This part joins the last gear of a robot arm to its tool plate and houses the tool's electronics. All heights are from the gear's output face, positive toward the tool.

The gear offers six M3 threads on Ø30 and a centring bore of Ø18, free for 4.7 mm. Its fixed body, Ø54, ends at −1. The fixed wrist, Ø83, ends at −5. A cable tube, Ø12.74 at its end and 11 mm bore, is bonded in from −4 to +7.

The tool plate has a Ø76 collar 5.5 mm thick, seated at +14.5, with four M3 clearance holes on Ø67 and a slot for a 3 mm pin at 45°. A Ø50 circuit board sits at +9 on three 5 mm M2.5 spacers on Ø43.

The side wall takes two M12 x 1 sockets, 12 mm long with 15 mm collars, and an M12 button with a Ø13 head. The load is 5 kg, with 19 N m peak torque. Build rate: 400 a year.

Nearly every seat is round and on one axis, so I turn the head from 6061-T6 and mill only the band's outline, the gear side and the ports.

A 4 mm floor lies on the gear and carries the six screws and the spacers' threads. A Ø17.92 boss, 4 mm long, centres it in the gear. On the tool side a Ø17 boss lengthens the tube's seat to 11 mm.

The outer band follows the wrist at Ø83 and starts 0.4 mm from it. The sockets' collars need a flat face, so one side has a 40 mm wide pad, 40 mm from the axis, with the sockets 20 mm apart. The button sits 60° round from them. Left sharp, the pad's two corners would stand 3.2 mm out past the wrist, where hands reach for the button. So they and the band's two outer rims have a 0.4 mm bevel, like the turned edges, and the corners stand 3.0 mm out.

The Ø60 room leaves 5 mm round the board for the socket leads. A Ø76 recess, 5.5 mm deep, takes the tool plate flush. One of its M3 threads runs down between the two sockets. A pressed 3 mm pin sets the plate's angle.

The model, in OpenSCAD:

```openscad
// Tool head. z points toward the tool, and the gear's output face is at z = 16.

$fn = 144;
eps = 0.01;

J6_SEAT = -47;
EDGE = 0.4;  // lead-in on every turned edge
PILOT = 0.08;  // play of a centring spigot
DOWEL_PRESS = 0.02;
SEAM = 0.4;  // between parts that turn past each other
PITCH = [[3, 0.5], [12, 1]];
CLEARANCE = 3.4;
PIN_D = 3;
PIN_L = 6;
BOSS_H = 4;
TUBE_SKIM = 0.2;

// the gear's output and the cable tube
BODY_D = 54;
FACE = 16;
OUT_CIRCLE = 30;
OUT_BOLTS = 6;
TUBE_BORE = 11;
TUBE_SEAT = 13 - TUBE_SKIM;
BOSS = 18;
TUBE_BOND = 11;
TUBE_ROOT = FACE - BOSS_H;
TUBE_TOP = TUBE_ROOT + TUBE_BOND;

WRIST_D = 83;
WRIST_BOTTOM = -58;
BAND_H = 25;
PAD_AT = 40;
PAD_W = 40;
PAD_ANGLE = 180;
PAD_SOCKETS = 10;
PAD_FILLET = 5.5;
BUTTON_ANGLE = 240;
BUTTON_D = 13;
BUTTON_SEAT = 40.5;
PORT_Z = 23;
PORT_THREAD = 12;
HEAD_ROOM_D = 60;
HEAD_FLOOR_Z = 20;
COLLAR_D = 76;
COLLAR_T = 5.5;
COLLAR_CIRCLE = 67;
COLLAR_PIN_ANGLE = 45;
PORT_DEPTH = 13.5;
HEAD_BOSS_D = 17;  // round the cable tube, under the tool board
HEAD_MOUTH = TUBE_TOP + 1;
TOOL_BOARD_CIRCLE = 43;
TOOL_PILLAR_SCREW = 2.5;
BAND_TOP = J6_SEAT - WRIST_BOTTOM;
BAND_END = BAND_TOP + BAND_H;
BAND_START = BAND_TOP + SEAM;
COLLAR_Z = BAND_END - COLLAR_T;


function cross_z(a, b) = a[0] * b[1] - a[1] * b[0];

// A counterclockwise half section (radius, z) with its square outer corners chamfered.
function broken(points, edge = EDGE) =
    let (n = len(points))
    [for (i = [0 : n - 1])
        let (
            here = points[i],
            a = here - points[(i + n - 1) % n],
            b = points[(i + 1) % n] - here,
            outer = cross_z(a, b) > 0 && min(norm(a), norm(b)) > 2.2 * edge
        )
        each outer ? [here - a / norm(a) * edge, here + b / norm(b) * edge] : [here]];

module around(circle, count, start = 0) {
    for (k = [0 : count - 1])
        rotate([0, 0, start + 360 * k / count])
            translate([circle / 2, 0, 0])
                children();
}

// A blind hole down from z = 0, with the point of its drill.
module blind_hole(d, depth, drill, extra) {
    rotate_extrude()
        polygon([
            [0, eps], [d / 2, eps], [d / 2, -depth], [drill / 2, -depth],
            [drill / 2, -depth - extra], [0, -depth - extra - 0.18 * drill]
        ]);
}

// Tapped holes are drilled three pitches further.
module tapped_hole(d, depth) {
    pitch = lookup(d, PITCH);
    blind_hole(d, depth, d - pitch, 3 * pitch);
}

module pressed_dowel_hole(d, depth) {
    blind_hole(d - DOWEL_PRESS, depth, d - 0.2, 0.8);
}

// A frame on a round wall: z points outward, y up.
module radial(angle, radius, z) {
    rotate([0, 0, angle])
        translate([radius, 0, z])
            rotate([0, 90, 0])
                rotate([0, 0, 90])
                    children();
}

module tool_head_section(radius) {
    polygon(broken([
        // cable mouth, seat of the tube, and the boss that centres it in the gear
        [TUBE_BORE / 2, HEAD_MOUTH],
        [TUBE_BORE / 2, TUBE_TOP],
        [TUBE_SEAT / 2, TUBE_TOP],
        [TUBE_SEAT / 2, TUBE_ROOT],
        [(BOSS - PILOT) / 2, TUBE_ROOT],
        [(BOSS - PILOT) / 2, FACE],
        [BODY_D / 2 + 1, FACE],
        [BODY_D / 2 + 1, BAND_START],
        [radius, BAND_START],
        [radius, BAND_END],
        [COLLAR_D / 2, BAND_END],
        [COLLAR_D / 2, COLLAR_Z],
        [HEAD_ROOM_D / 2, COLLAR_Z],
        [HEAD_ROOM_D / 2, HEAD_FLOOR_Z],
        [HEAD_BOSS_D / 2, HEAD_FLOOR_Z],
        [HEAD_BOSS_D / 2, HEAD_MOUTH]
    ]));
}

module band_disc() {
    h = BAND_END - BAND_START;
    hull() {
        translate([0, 0, BAND_START])
            cylinder(d = WRIST_D - 2 * EDGE, h = h);
        translate([0, 0, BAND_START + EDGE])
            cylinder(d = WRIST_D, h = h - 2 * EDGE);
    }
}

module pad_block(front, side, end) {
    translate([PAD_AT / 2, -PAD_W / 2 + side, BAND_START + end])
        cube([PAD_AT / 2 - front, PAD_W - 2 * side, BAND_END - BAND_START - 2 * end]);
}

// The hollow fillets between the pad's sides and the round band.
module pad_fillets() {
    r = PAD_FILLET;
    y = PAD_W / 2 + r;
    x = sqrt(pow(WRIST_D / 2 + r, 2) - y * y);
    difference() {
        translate([0, 0, BAND_START])
            linear_extrude(BAND_END - BAND_START)
                polygon([[0, 0], [x, -y], [x, y]]);
        for (side = [-1, 1])
            translate([x, side * y, 0])
                rotate_extrude()
                    polygon([
                        [0, BAND_START - eps],
                        [r + EDGE + eps, BAND_START - eps],
                        [r, BAND_START + EDGE],
                        [r, BAND_END - EDGE],
                        [r + EDGE + eps, BAND_END + eps],
                        [0, BAND_END + eps]
                    ]);
    }
}

// Round, with the flat pad that carries the two sockets.
// The band's rims and the pad's corners are chamfered, where hands reach.
module band() {
    rotate([0, 0, PAD_ANGLE]) {
        difference() {
            band_disc();
            translate([PAD_AT - 2, -PAD_W / 2, 0])
                cube([10, PAD_W, BAND_END + 1]);
        }
        hull() {
            pad_block(EDGE, EDGE, 0);
            pad_block(0, EDGE, EDGE);
            pad_block(EDGE, 0, EDGE);
        }
        pad_fillets();
    }
}

module floor_hole(d) {
    translate([0, 0, FACE - eps])
        cylinder(d = d, h = HEAD_FLOOR_Z - FACE + 2 * eps);
}

module port() {
    translate([0, 0, 2])
        tapped_hole(PORT_THREAD, PORT_DEPTH + 2);
}


difference() {
    intersection() {
        rotate_extrude()
            tool_head_section(WRIST_D / 2 + 5);
        band();
    }

    around(OUT_CIRCLE, OUT_BOLTS)
        floor_hole(CLEARANCE);
    around(TOOL_BOARD_CIRCLE, 3, 60)
        floor_hole(TOOL_PILLAR_SCREW);

    translate([0, 0, COLLAR_Z]) {
        around(COLLAR_CIRCLE, 4)
            tapped_hole(3, 7);
        around(COLLAR_CIRCLE, 1, COLLAR_PIN_ANGLE)
            pressed_dowel_hole(PIN_D, PIN_L / 2);
    }

    for (side = [-1, 1])
        radial(PAD_ANGLE, PAD_AT, PORT_Z)
            translate([side * PAD_SOCKETS, 0, 0])
                port();

    radial(BUTTON_ANGLE, BUTTON_SEAT, PORT_Z) {
        cylinder(d = BUTTON_D + 1, h = 2 + 2 * eps);
        port();
    }
}
```
